The front of a robot's table axis is closed by this piece, which also takes the pull that tensions the drive belt. Datum: middle of the axis, at the height of the rail seats.
- Behind it is the end of an extruded bed, 110 mm wide, from 24 mm below the datum to 2 mm above, with M4 threads at x = ±48.5, 10 mm below.
- A cover above the bed, 110 mm wide, ends in the same plane. Its top is 30 mm up, with M3 threads at x = ±51, 25.5 mm up.
- Two M4 tension bolts at x = ±42, 10.5 mm up, pull the belt's idler forward with about 100 N each. They are adjusted from the front, with the front plate in place but the cover off, because the two screws that clamp the idler lie under the cover.
- Up to datum height, the machine's front plate stands 6 mm ahead of the bed's end.
- Visible to the operator; 300 a year.

Bed and cover end in one plane, so one flat plate of 110 x 54 x 6 mm closes both. It is milled from 6061, because it has sunk heads and a visible face.

The front plate touches its lower half, so nothing may stand out there. The M4 screws are countersunk, and their cones are 2.2 mm deep, which leaves 3.8 mm of plate under them. The M3 screws for the cover are countersunk too; their cones come within 0.6 mm of the plate's sides.

The tension bolts pass through plain 4.5 mm holes. They sit above the front plate, so their heads stay within reach of a key.

The belt is tensioned with the cover off, so each bolt's 100 N bends the plate over the bed's upper edge, 8.5 mm below the bolt. With 15 mm of width working, that is 100 x 8.5 = 850 N mm over 90 mm³, about 9.4 MPa.

CAD program (build123d, mm):

```python
"""Y front end."""

from functools import cache
from build123d import *

CLEARANCE = {3: 3.4, 4: 4.5, 5: 5.5, 6: 6.6, 8: 9}  # ISO 273, medium
FLAT_HEAD = 2.24  # head of ISO 10642 over its thread
BED_BACK = -24
Y_W = 110
Y_TOP = 30
Y_END_T = 6
BED_SCREW = 48.5
COVER_SCREW = (51, 25.5)
TENSION_BOLT = (42, 10.5)


def on_y(y, points, way=1):
    return [Location(Plane((x, y, z), (0, 0, 1), (0, way, 0))) for x, z in points]


def span(size, mid=0):
    return mid - size / 2, mid + size / 2


def box(x, y, z, mode=Mode.ADD):
    with Locations((sum(x) / 2, sum(y) / 2, sum(z) / 2)):
        Box(abs(x[1] - x[0]), abs(y[1] - y[0]), abs(z[1] - z[0]), mode=mode)


@cache
def revolved(*profile):
    """A solid about z through (diameter, z) points."""
    with BuildPart() as part:
        with BuildSketch(Plane.XZ):
            Polygon(*[(d / 2, z) for d, z in profile], align=None)
        revolve(axis=Axis.Z)
    return part.part


def rounds(frames, *profile, mode=Mode.ADD):
    """Stands a round feature, given by (diameter, z) from one end to the other, on each frame."""
    feature = revolved((0, profile[0][1]), *profile, *[(0, profile[-1][1])] * bool(profile[-1][0]))
    with Locations(*frames):
        add(feature, mode=mode)


def hole(frames, *profile):
    """A hole by (diameter, depth) points."""
    rounds(frames, *[(d, -depth) for d, depth in profile], mode=Mode.SUBTRACT)


def drilled(frames, d, depth):
    hole(frames, (d, 0), (d, depth))


def clear(frames, size, depth):
    drilled(frames, CLEARANCE[size], depth)


def countersunk(frames, size, depth):
    d = FLAT_HEAD * size
    hole(frames, (d, 0), (CLEARANCE[size], (d - CLEARANCE[size]) / 2), (CLEARANCE[size], depth))


BED_END_SCREWS = [(x, BED_BACK / 2 + 2) for x in (-BED_SCREW, BED_SCREW)]
COVER_SCREWS = [(side * COVER_SCREW[0], COVER_SCREW[1]) for side in (-1, 1)]
TENSION_BOLTS = [(side * TENSION_BOLT[0], TENSION_BOLT[1]) for side in (-1, 1)]

with BuildPart() as part:
    box(span(Y_W), (-Y_END_T, 0), (BED_BACK, Y_TOP))
    countersunk(on_y(-Y_END_T, BED_END_SCREWS, -1), 4, Y_END_T)
    countersunk(on_y(-Y_END_T, COVER_SCREWS, -1), 3, Y_END_T)
    clear(on_y(-Y_END_T, TENSION_BOLTS, -1), 4, Y_END_T)

result = part.part
```
